This jaw closes the head of a 61.6 kN pipe press. With it shut, its hinge axis is zero, x runs forward with the force, and z towards the latch. The hinge pin is 9.9 mm, in a fork 11 mm wide, whose cheeks are rounded to a 12 mm radius about the pin. The jaw swings open 127 degrees.

It holds a half die centred at x 7, z 34, facing backwards: 42 mm round back with a 3.8 mm groove, 26 mm wide. The die's ends are 37 mm apart for 2.2 mm from its face, then widen at 30 degrees to x, up to 39.8 mm. It slides in sideways by hand and must stay put. The ram brings the other half die to meet it in a holder 45 mm high and 22 mm thick, centred at z 34, whose front comes to x 6.

The latch pivots at x −24.5, z 68. Its T-head, 19 mm wide on a 9 mm neck, reaches x 17.2 and z 58.8 to 73.5. It pulls at x 6.5 on faces square to a line dropping 4 degrees towards the hinge. Closing the jaw must lift the latch by itself. 4,000 a year, outdoors.

Hinge and latch lie equally far from the force, so each takes about 30.8 kN and the jaw bends like a beam. With the load spread over the die, the moment behind it is about 30.8 × (34 − 10) = 739 N·m. The crown there is 22 mm deep and 18 mm thick, which gives over 500 MPa before local peaks. That calls for 42CrMo4, forged with rounded edges, machined, then hardened to 46 HRC and nickel plated. Straight after plating it must be baked at about 200 °C, as hydrogen from the bath can crack steel this hard under load. Its life needs a pulse test.

The hinge lug is milled to 10.7 mm for the fork. The die's seat has lips that hook over its widened ends, and a drilled pocket takes a sprung ball for its groove.

At the latch the jaw widens to 33 mm. This leaves 4.7 mm on each side of a 23.6 mm pocket for the T-head. The neck passes through a 9.8 mm slot, and the shoulders lean 4 degrees to match. A sloping ramp on the latch pivot's side of them lifts the latch as the jaw shuts.

CAD program (CadQuery, mm):

```python
"""Jaw."""

from math import copysign, cos, radians, sin, tan
import cadquery as cq


def polar(length, angle, start=(0, 0)):
    return start[0] + length * cos(radians(angle)), start[1] + length * sin(radians(angle))


def point(d):
    """Height of a 118 degree drill point."""
    return d / 2 / tan(radians(59))


DIES_MEET = 12.5
DRAFT = 5
DIE_D = 42
DIE_X = 115.5
NOTCH_Z = 18.5
NOTCH_X = 2.2
NOTCH_ANGLE = 30
SEAT_R = DIE_D / 2 + 0.03
HORN = 1
CUTTER_R = 3.1
HOLDER_H = 45
FORK = 11
HEAD_PIN_D = 10
HINGE, LATCH_PIN = (121, -34), (96.5, 34)
LUG_T = FORK - 0.3
NECK_T = 9
TEE_T = 19
TEE_FACE = 31
NECK_R = 2
UNDERCUT = 4  # the T-head's shoulders lean, square to the line from the pin through the middle of the neck
LEAN = cq.Location((TEE_FACE, 0, 0), (0, UNDERCUT, 0))
JAW_T = 18
HOOK_T = 33
RECESS_R = 15
JAW_SEAT = (DIE_X + DIES_MEET - HINGE[0], -HINGE[1])
JAW_LUG_R, JAW_CROWN, HOOK_END, HOOK_TOP, HOOK_STEP = 11, 50, -5.5, 73, 25
HOOK_FACE, JAW_HORN = JAW_SEAT[1] + HOLDER_H / 2 + 0.5, JAW_SEAT[0] + HORN
JAW_OUTSIDE = [(0, -JAW_LUG_R), (JAW_CROWN, -JAW_LUG_R, 42.5), (JAW_CROWN, HOOK_TOP, 40.5), (HOOK_END, HOOK_TOP, 4), (HOOK_END, HOOK_FACE - 1.5, 3)]
LUG_TOP, LIP_X, HOLLOW_X, HOLLOW_Z = polar(JAW_LUG_R, 100), JAW_HORN - 1.2, JAW_SEAT[0] + 19, (JAW_SEAT[1] + 17, JAW_SEAT[1] - 17)  # as forged
JAW_INSIDE = [(2.5, HOOK_FACE - 1.5, 3), (LIP_X, HOLLOW_Z[0], 3), *[(HOLLOW_X, z, 16.5) for z in HOLLOW_Z], (LIP_X, HOLLOW_Z[1], 3), (*polar(5.5, 10, LUG_TOP), 3), LUG_TOP]
STEP_ANGLE, JAW_STEP = 10, [(-9, -20), (-9, -HOOK_T / 2), (-5, -HOOK_T / 2, 3), (0, -JAW_T / 2, 3), (60, -JAW_T / 2), (60, -20)]
JAW_MOUTH = [(HOOK_END - 2, HOOK_FACE), (JAW_HORN, HOOK_FACE, CUTTER_R), (JAW_HORN, JAW_LUG_R - 0.2, CUTTER_R), (HOOK_END - 2, JAW_LUG_R - 0.2)]
CATCH = cq.Location((LATCH_PIN[0] - HINGE[0] - 0.05, 0, LATCH_PIN[1] - HINGE[1])) * LEAN  # the shoulders that the T-head hooks behind; its pocket is given from here
POCKET_FLOOR, POCKET_W, POCKET_END, POCKET_R, POCKET_FOOT_R, CATCH_TOP, CATCH_LAND, RAMP_ANGLE = -9.4, 23.6, 12.5, 3.1, 2, 4.6, 2.5, 51
POCKET = [(-18, NECK_T / 2 + 0.4), (0, NECK_T / 2 + 0.4, NECK_R - 0.3), (0, POCKET_W / 2, POCKET_R), (POCKET_END, POCKET_W / 2, POCKET_R)]
POCKET += [(x, -y, *r) for x, y, *r in POCKET[::-1]]
RAMP_W = TEE_T + 1.5
RAMP = [polar(-18, RAMP_ANGLE, (-CATCH_LAND, CATCH_TOP)), polar(4, RAMP_ANGLE, (-CATCH_LAND, CATCH_TOP)), (-25, 12)]  # it lifts the latch as the jaw shuts
DETENT_D = 6
DETENT_LENGTH = 7
DETENT_COLLAR = (6.5, 1)
DETENT_ANGLE = -50
DETENT_SUNK = 0.3
DETENT = [(x, 0, z) for x, z in (polar(SEAT_R + DETENT_SUNK, DETENT_ANGLE, JAW_SEAT), polar(1, DETENT_ANGLE))]
DETENT_HOLES = [(d + 0.2, depth - point(0.2)) for d, depth in (DETENT_COLLAR, (DETENT_D, DETENT_LENGTH))]


def rounding(before, at, after, inset=0):
    """Start, middle and end of the arc at a corner (u, v, radius), with the sides moved to their left by inset."""
    a, p, b = [cq.Vector(*q[:2]) for q in (before, at, after)]
    come, go = (p - a).normalized(), (b - p).normalized()
    n, m = cq.Vector(-come.y, come.x), cq.Vector(-go.y, go.x)
    r = copysign(at[2], come.cross(go).z)
    center = p + (n + m) * (r / (1 + n.dot(m)))
    return [center - way * (r - inset) for way in (n, (n + m).normalized(), m)]


def outline(plane, points):
    """A closed line through (u, v) or (u, v, corner radius), from a sharp corner on."""
    line = plane.moveTo(*points[0])
    for before, at, after in zip(points, points[1:], points[2:] + points[:1]):
        if len(at) == 3:
            start, middle, end = rounding(before, at, after)
            line = line.lineTo(start.x, start.y).threePointArc(middle, end)
        else:
            line = line.lineTo(*at)
    return line.close()


def side_view(thickness):
    """The plane for a side view (x, z) that is extruded evenly across y."""
    return cq.Workplane("XZ", origin=(0, thickness / 2, 0))


def die_seat():
    """The room for a die that opens toward -x, with lips that hook into its notches."""
    half_width = NOTCH_Z + 0.18
    side = [(-5, half_width), (NOTCH_X, half_width), polar(30, NOTCH_ANGLE, (NOTCH_X, half_width))]
    plane = side_view(40).center(*JAW_SEAT)
    dovetail = plane.polyline(side + [(x, -y) for x, y in side[::-1]]).close().extrude(40)
    return (
        side_view(40).center(*JAW_SEAT).circle(SEAT_R).extrude(40)
        .intersect(dovetail)
        .edges("|Y")
        .filter(lambda e: abs(e.Center().z - JAW_SEAT[1]) > NOTCH_Z + 1)
        .fillet(CUTTER_R)
    )


def hook_side(depth):
    """The hook's side view at a depth from the middle, drawn in by the draft; it ends at the lug's axis."""
    inset = depth * tan(radians(DRAFT))
    lug_r = JAW_LUG_R - inset
    points = JAW_OUTSIDE + JAW_INSIDE
    side = cq.Workplane("XZ", origin=(0, -depth, 0)).moveTo(0, -lug_r)
    for before, at, after in zip(points, points[1:], points[2:]):
        start, middle, end = rounding(before, at, after, inset)
        side = side.lineTo(start.x, start.y).threePointArc(middle, end)
    return side.lineTo(*polar(lug_r, 100)).lineTo(0, 0).close().val()


def lug_side(depth):
    """The round end of the lug at a depth from the middle, drawn in by the draft."""
    lug_r = JAW_LUG_R - depth * tan(radians(DRAFT))
    return (
        cq.Workplane("XZ", origin=(0, -depth, 0))
        .moveTo(0, 0)
        .lineTo(*polar(lug_r, 100))
        .threePointArc((-lug_r, 0), (0, -lug_r))
        .close()
        .val()
    )


def drafted(side):
    """Half of the forging, from its middle to its flat."""
    return cq.Workplane(obj=cq.Solid.makeLoft([side(0), side(HOOK_T / 2)], True))


def jaw_forging():
    step_plane = cq.Plane(cq.Location((HOOK_STEP, 0, JAW_SEAT[1]), (0, STEP_ANGLE, 0)))
    step = outline(cq.Workplane(step_plane).workplane(offset=-60), JAW_STEP).extrude(120)
    beside_lug = cq.Workplane("XY").box(120, 10, 60).translate((0, -JAW_T / 2 - 5, JAW_SEAT[1] - 30))
    return (
        drafted(hook_side)
        .union(drafted(lug_side))
        .cut(step)
        .cut(beside_lug)
        .faces()
        .filter(lambda f: abs(f.normalAt().y) < 0.2)
        .edges()
        .filter(lambda e: e.BoundingBox().ymax < -1)
        .fillet(1.5)
        .mirror("XZ", union=True)
    )


pocket = (
    outline(cq.Workplane("XY", origin=(0, 0, POCKET_FLOOR)), POCKET)
    .extrude(20)
    .edges("<Z")
    .filter(lambda e: e.BoundingBox().xmax > POCKET[0][0] + 1)
    .fillet(POCKET_FOOT_R)
    .union(side_view(RAMP_W).polyline(RAMP).close().extrude(RAMP_W))
)
recess = cq.Workplane("XZ", origin=(0, -LUG_T / 2, 0)).circle(RECESS_R).extrude(10)

jaw = (
    jaw_forging()
    .cut(die_seat())
    .cut(outline(side_view(40), JAW_MOUTH).extrude(40))
    .cut(side_view(2 * JAW_T).circle(HEAD_PIN_D / 2).extrude(2 * JAW_T))
    .cut(recess)
    .cut(recess.mirror("XZ"))
    .cut(cq.Workplane(obj=pocket.val().moved(CATCH)))
)
for d, depth in DETENT_HOLES:
    jaw = jaw.cut(
        cq.Workplane(cq.Plane(DETENT[0], DETENT[1], (0, 1, 0)))
        .polyline([(-2, 0), (-2, d / 2), (depth, d / 2), (depth + point(d), 0)])
        .close()
        .revolve(360, (0, 0), (1, 0))
    )

result = jaw
```
